- Purpose: hold up the rear end of a drone's launch rail. The rail slopes at 14°, but this support stands upright.
- Datum: centre of the support's top end, which is 269 mm above the ground.
- Above: two cheek plates with inner faces 60 mm apart grip it. Two M8 bolts pass through both cheeks, 20 and 60 mm below the datum.
- Below: a 6 mm aluminium foot plate lies on the ground and is joined permanently.
- Behind: a release lever passes 36 mm aft of the centre line.
- Load: 400 N of weight plus 650 N from a foot on the release pedal, straight down. The pedal's middle is 62 mm to one side of the centre line.
- Wet grass, mud and knocks. 300 a year.

Height is fixed by the ground and the foot plate: 269 − 6 = 263 mm. The section is free apart from the 60 mm between the cheeks.

A sawn length of 60 × 30 mm rectangular tube in 6061-T6 fills that gap without spacers. At 30 mm deep it stays 21 mm clear of the lever. The walls are 2 mm, giving 344 mm², so 1,050 N makes only 3.1 MPa of compression. The pedal's offset adds up to 650 × 62 = 40,300 N mm of bending; with a section modulus of 5,317 mm³ that is 7.6 MPa, or about 11 MPa in all, still little for 6061. At the bolts, the wall on the pedal's side takes up to 1,050 / 2 + 40,300 / 58 = 1,220 N, so bearing is 1,220 / (2 × 8 × 2) = 38 MPa, which is also low.

Both ends are cut square, because the post is upright and the cheeks take up the rail's slope. The lower end can be welded all round to the foot plate. Two 9 mm cross holes let the M8 bolts through. There are no sleeves inside, so the bolts must be tightened gently or they will draw the walls in.

The top is open and the weld closes the bottom, so without a drain rain could stand about 200 mm deep inside, up to the lower bolt holes, and split the tube when it freezes. An 8 mm hole through the front 60 mm wide wall, centred 10 mm above the lower end, lets it out. The hole's edge stays 6 mm above the foot plate, which leaves room for the weld; the little water that remains below it can swell upward as it freezes. The hole takes 16 mm² from the section there, which raises the compression only to 1,050 / 328 = 3.2 MPa.

The part in OpenSCAD (millimetres):

```openscad
// Rear post.

$fn = 96;

PITCH = 14;
CLEAR_8 = 9;  // ISO 273
PLATE_T = 6;
LEG = [60, 40];
LEG_WALL = 2;
LEG_SPLAY = 34;
LEG_PIVOT = [54, -436];
LEG_LENGTH = 598;
FOOT_OUT = 6;
POST = [60, 30];
POST_Y = 1100;
POST_TOP = -385;
POST_BOLTS = [20, 60];
POST_DRAIN = [8, 10];  // diameter, height of its centre above the foot plate
FOOT = [LEG[0] - 2 * LEG_WALL - 0.4, LEG[1] - 2 * LEG_WALL - 0.4];
HEEL_Y = (FOOT[1] - LEG[1]) / 2;
HEEL_Z = LEG_PIVOT[1] - (LEG_LENGTH + FOOT_OUT) * cos(LEG_SPLAY);
POST_LENGTH = (POST_TOP - HEEL_Z) * cos(PITCH) - (POST_Y - HEEL_Y) * sin(PITCH) - PLATE_T;

module tube() {
    translate([0, 0, -POST_LENGTH])
        linear_extrude(POST_LENGTH)
            difference() {
                square(POST, center = true);
                offset(delta = -LEG_WALL) square(POST, center = true);
            }
}

difference() {
    tube();
    for (down = POST_BOLTS)
        translate([0, 0, -down])
            rotate([0, 90, 0])
                cylinder(d = CLEAR_8, h = 2 * POST[0], center = true);
    translate([0, -POST[1] / 2, POST_DRAIN[1] - POST_LENGTH])  // front wall only
        rotate([90, 0, 0])
            cylinder(d = POST_DRAIN[0], h = 4 * LEG_WALL, center = true);
}
```
